This panel closes the lower side of an indoor robot, in front of a drive wheel. The datum is the floor under the robot's centre: y outward, x along the side, z up.

- Corner pieces begin at x = ±93.3. Each has an upright groove, open below, at y = 205.5 from z = 22 to 138. It is 4.6 mm wide at its mouth and 7.6 mm at its floor, at x = ±97.3.
- The chassis plate's underside is at z = 26. It reaches to y = 226.5 between x = ±89 and has an M4 thread at x = 0, y = 220. From x = ±89 to ±114 it is notched back to y = 196.
- The wheel is 125 mm across, with its outer face at y = 205. Its axle is 20 mm from the centre along x, towards the robot's rear.
- The panel above starts at z = 148.5. Its tongue, 100 mm wide, hangs to z = 131 with its outer face at y = 227.7.
- A rubber cover, 50 mm across and 3 mm proud, snaps into a 40 mm hole in a 3 mm wall at x = 0, z = 107, for cleaning the tyre. A flat wall must not strike it.
- Reach: y = 275 at most.
- UV-C light, 60 °C in storage. Needed: 100 a year.

The panel slides up from below on two dovetails and is held by one screw, so the wheel can be reached without touching the corners. The tongues are 4 mm wide at the neck and 7 mm at the head, which leaves 0.3 mm of play in the grooves at the neck and at the floor. Along the slanting flanks it narrows to 0.15 mm at the head's edges, so the tongues' sides, which lie hidden from the UV, are masked when the panel is painted. Their lower ends show in the open grooves and are painted.

PETG bears the 60 °C, and paint keeps the UV off. It prints standing on its 4 mm flange, which lies under the chassis. The flange's 6 mm hole takes a brass sleeve, so the M4 screw does not squeeze the plastic.

The outer face is at y = 231 and the wall is 3 mm thick. Its inside, at y = 228, clears the chassis by 1.5 mm and backs the upper panel's tongue with 0.3 mm of play.

A pad of 40 x 31 mm, 12 mm proud, meets a wall before the cover does. It is hollow behind, with a 45° roof. Its flat underside juts out 12 mm and must be printed on supports, 23 mm high.

The round hole has a 45° crown so that it prints without sagging. The crown is cut off 23.5 mm above the centre, where the cover's 25 mm rim still hides it.

CAD program (build123d, mm):

```python
"""Side skirt panel, built about the floor under the robot's centre; outward is -y here."""

from build123d import *

SLEEVE = {4: (4.5, 6, 9, 0.8), 5: (6, 8, 12, 1)}  # flanged brass sleeves bear the screws' preload through the prints: bore, outside, flange, its thickness
WALL = 3
SKIRT_Z, BELT_Z = 22, 148  # lower and upper edge
PANEL_W, PANEL_FACE, PANEL_R = 186, 231, 4
PAD_H = 31
PAD_OUT = 12
PAD_R = 5
SIDE_PAD = (40, 45)
BACKING_Z = (110, 114)
SIDE_COVER_D = 50
SIDE_COVER_Z = 107
SIDE_COVER_HOLE = 40  # the tyre's tread is cleaned through it
FLANGE_T = 4
PANEL_FLANGE = 210
RIB_IN = 198
RIB_TOP = 138
DOVETAIL = (4, 7, 4)
DOVETAIL_Y = 205.5
PANEL_SCREW = (0, -220)
UP = (Align.CENTER, Align.CENTER, Align.MIN)
CUT = Mode.SUBTRACT


def side_view(*points, radii=(), plane=Plane.XZ):
    """A closed outline in an upright plane; radii: (index of a corner, radius)."""
    with BuildSketch(plane) as view:
        with BuildLine():
            Polyline(*points, close=True)
        make_face()
        for k, r in radii:
            fillet(view.vertices().sort_by_distance((*points[k], 0))[0], r)
    return view.sketch


SKIRT_H = BELT_Z - SKIRT_Z


def dovetail(side, z, play=0):
    """Plan of the tongue on the panel's +x (1) or -x (-1) edge, at height z."""
    (neck, head, deep), edge = DOVETAIL, PANEL_W / 2
    half = [(edge - 1, neck / 2 + play), (edge + 1, neck / 2 + play), (edge + deep + play, head / 2 + play)]
    points = [(side * x, y - DOVETAIL_Y) for x, y in half + [(x, -y) for x, y in half[::-1]]]
    return side_view(*points[::-side], plane=Plane.XY.offset(z))


def skirt_panel(pad_w, pad_z, backing=0):
    """A centre panel of the skirt, with a raised pad of that width and lower edge, and a wall that is so much thicker behind it."""
    with BuildPart() as panel:
        with BuildSketch(Plane.XY.offset(SKIRT_Z)) as plan:
            with Locations((0, -RIB_IN)):
                Rectangle(PANEL_W, PANEL_FACE - RIB_IN, align=(Align.CENTER, Align.MAX))
            fillet(plan.vertices().group_by(Axis.Y)[0], PANEL_R)
        extrude(amount=SKIRT_H)
        with Locations((0, WALL - PANEL_FACE, SKIRT_Z + FLANGE_T), (0, -PANEL_FLANGE, 0)):
            Box(PANEL_W - 2 * WALL, PANEL_FACE, BELT_Z, align=(Align.CENTER, Align.MIN, Align.MIN), mode=CUT)
        for side in (-1, 1):
            extrude(dovetail(side, SKIRT_Z), RIB_TOP - SKIRT_Z, dir=(0, 0, 1))
        with BuildSketch(Plane.XZ.offset(PANEL_FACE)):  # the raised pad
            with Locations((0, pad_z + PAD_H / 2)):
                RectangleRounded(pad_w, PAD_H, PAD_R + 2)
        extrude(amount=PAD_OUT)
        fillet(panel.faces().sort_by(Axis.Y)[0].edges(), PAD_R)
        back, low, high, deep = WALL - PANEL_FACE, pad_z + 5, pad_z + PAD_H - 3, PAD_OUT - 1
        inside, floor = back + backing, SKIRT_Z + FLANGE_T
        if backing:  # its slope leads the panel past the chassis
            extrude(side_view((back, floor), (inside, floor), (inside, BACKING_Z[0]), (back, BACKING_Z[1]), plane=Plane.YZ), PANEL_W / 2 - WALL, both=True)
        extrude(side_view((inside, low), (back - deep, low), (back - deep, high - deep), (inside, high + backing), plane=Plane.YZ), pad_w / 2 - 6, both=True, mode=CUT)
        with Locations((*PANEL_SCREW, SKIRT_Z)):
            Cylinder(SLEEVE[4][1] / 2, FLANGE_T, align=UP, mode=CUT)
    return panel.part


r = SIDE_COVER_HOLE / 2
with BuildPart() as panel:
    add(skirt_panel(*SIDE_PAD))
    with BuildSketch(Plane((0, -PANEL_FACE, SIDE_COVER_Z), (0, 0, 1), (0, 1, 0))):
        Circle(r)
        Rectangle(r, r, rotation=-45, align=Align.MIN)  # a crown for printing, cut short under the cover
        Rectangle(SIDE_COVER_D - 3, SIDE_COVER_D, mode=Mode.INTERSECT)
    extrude(amount=WALL, mode=CUT)

result = panel.part
```
